This part turns a humanoid robot's left shin when a push-pull link moves it. Datum: the knee axis on the outer face of the shin frame; x outward, y back, z up.

- The link is 8 mm thick, with a lined bush of 12 mm bore and a 1 mm flange toward this part. Its eye sits at y -19.5, z 43.9, its middle plane at x 15.25. An M5 screw and washer keep it on.
- Link force: up to 11 kN, pulling and pushing, through 135° of knee travel.
- The shin frame offers four M6 threads at (y, z) = (-46, -32), (-34, -22), (-10, -39) and (1, -50).
- A 20 mm knee pin passes through. Its head, 26 mm across and 3 mm high, must end flush at x 10.
- An ankle drive's output and its mounting screws take up a circle of 68 mm diameter at (-26, -86).
- 100 a year, indoor use.

The link's eye overhangs, so its pin decides the material. At 11 kN and 5.25 mm from the face, the bending moment is 57.8 N m. On a 12 mm pin, less its threaded core, that gives about 350 MPa at the root. Quenched and tempered 42CrMo4, with a yield of about 650, carries it; an aluminium pin would have little left.

I mill plate and pin from one piece, which leaves no pressed joint at the most loaded spot. The pin stands on a 1 mm fillet and is hardened and ground to 11.975 mm for the lined bush. It is 9.5 mm long: link, bush flange and 0.25 mm of play on each side.

The plate is 10 mm thick. Its outline is a taut band round the knee bore, the link pin and the outer screws. The band's lower edge runs straight, 35.3 mm from the ankle drive's axis, and so clears the drive's output and screws by 1.3 mm; the program's 70 mm round cut there takes nothing off. The screw heads are sunk 6 mm, and a 27 mm recess takes the knee pin's head, so the link sweeps over a flat face.

CAD program (CadQuery, mm):

```python
"""Left knee lever."""

import math
import cadquery as cq

SHIN_LEAN = 6
PITCH = {1.6: 0.35, 2: 0.4, 2.5: 0.45, 3: 0.5, 4: 0.7, 5: 0.8, 6: 1, 8: 1.25, 10: 1.5}
CLEAR = {1.6: 1.8, 2: 2.4, 2.5: 2.9, 3: 3.4, 4: 4.5, 5: 5.5, 6: 6.6}
SINK = {2: 4.4, 2.5: 5, 3: 6, 4: 7.6, 5: 9.5, 6: 11}


def polar(radius, degrees, centre=(0, 0)):
    return centre[0] + radius * math.cos(math.radians(degrees)), centre[1] + radius * math.sin(math.radians(degrees))


def belt(*wheels):
    """The outline that a belt takes round circles (y, z, radius), listed anticlockwise."""
    spans = []
    for a, b in zip(wheels, wheels[1:] + wheels[:1]):
        spans.append(math.degrees(math.atan2(b[1] - a[1], b[0] - a[0]) - math.acos((a[2] - b[2]) / math.dist(a[:2], b[:2]))))
    outline = cq.Workplane("YZ").moveTo(*polar(wheels[-1][2], spans[-1], wheels[-1]))
    for a, on, off in zip(wheels, spans[-1:] + spans[:-1], spans):
        start, middle, end = (polar(a[2], on + (off - on) % 360 * f, a) for f in (0, 0.5, 1))
        outline = outline.lineTo(*start).threePointArc(middle, end)
    return outline.close()


KNEE_LEVER, KNEE_LEVER_UP = 48, 60  # crank and lever are equal; in the stance both point forward and up
KNEE_BEARING = (20, 42, 15.4)
F7 = {8: 7.98, 12: 11.975}  # journals in wrapped bushes are hardened, and ground to the middle of f7, Ra 0.4
LINK_PIN, LINK_PIN_ROOT, LINK_T = 12, 1, 8  # the link's pin on the lever is one with it
CHEEK = 10
CHEEK_SCREWS = ((-46, -32), (-34, -22), (-10, -39), (1, -50))  # round the top of the upper ankle module
BUSH_FLANGE = 1
LINK_PLAY = 0.25  # at each side of the knee link
LINK_PIN_LENGTH, LINK_WASHER = LINK_T + BUSH_FLANGE + 2 * LINK_PLAY, (5.3, 15, 1.2)  # ISO 7093
LINK_THREAD = (5, 8 - LINK_WASHER[2])


def tap_depths(d, length):
    """How deep a blind hole is tapped and drilled for a screw that enters by length."""
    return length + 1.5 * PITCH[d], length + 3.5 * PITCH[d]


def tapped(place, d, length):
    """A blind thread that goes down along -x from a place."""
    thread, drilled = tap_depths(d, length)
    core = d - PITCH[d]
    return (
        cq.Workplane("XY", origin=place)
        .polyline([(0, 0), (0, d / 2), (-thread, d / 2), (-thread, core / 2), (-drilled, core / 2), (-drilled - 0.3 * core, 0)])
        .close()
        .revolve(360, (0, 0, 0), (1, 0, 0))
    )


LEVER_PIN = polar(KNEE_LEVER, 180 - KNEE_LEVER_UP - SHIN_LEAN)


def make_left_knee_lever(stock=0):
    """stock: what is left on a side of the link's pin for the grinder."""
    outer = cq.Workplane("YZ", origin=(CHEEK, 0, 0))
    lever = belt((0, 0, 19), (*LEVER_PIN, 10), (*CHEEK_SCREWS[0], 8), (*CHEEK_SCREWS[-1], 8)).extrude(CHEEK)
    lever = lever.copyWorkplane(outer).pushPoints(CHEEK_SCREWS).cboreHole(CLEAR[6], SINK[6], 6)
    lever = lever.copyWorkplane(outer).pushPoints([(0, 0)]).cboreHole(KNEE_BEARING[0] + 0.02, 27, 3)

    # The link's pin stands on a fillet, and has a thread for the screw that keeps the link on
    pin = outer.moveTo(*LEVER_PIN).circle(F7[LINK_PIN] / 2 + stock).extrude(LINK_PIN_LENGTH)
    lever = (
        lever.union(pin)
        .edges(cq.selectors.NearestToPointSelector((CHEEK, *LEVER_PIN)))
        .fillet(LINK_PIN_ROOT)
    )
    return lever.cut(tapped((CHEEK + LINK_PIN_LENGTH, *LEVER_PIN), *LINK_THREAD))


result = make_left_knee_lever()
```
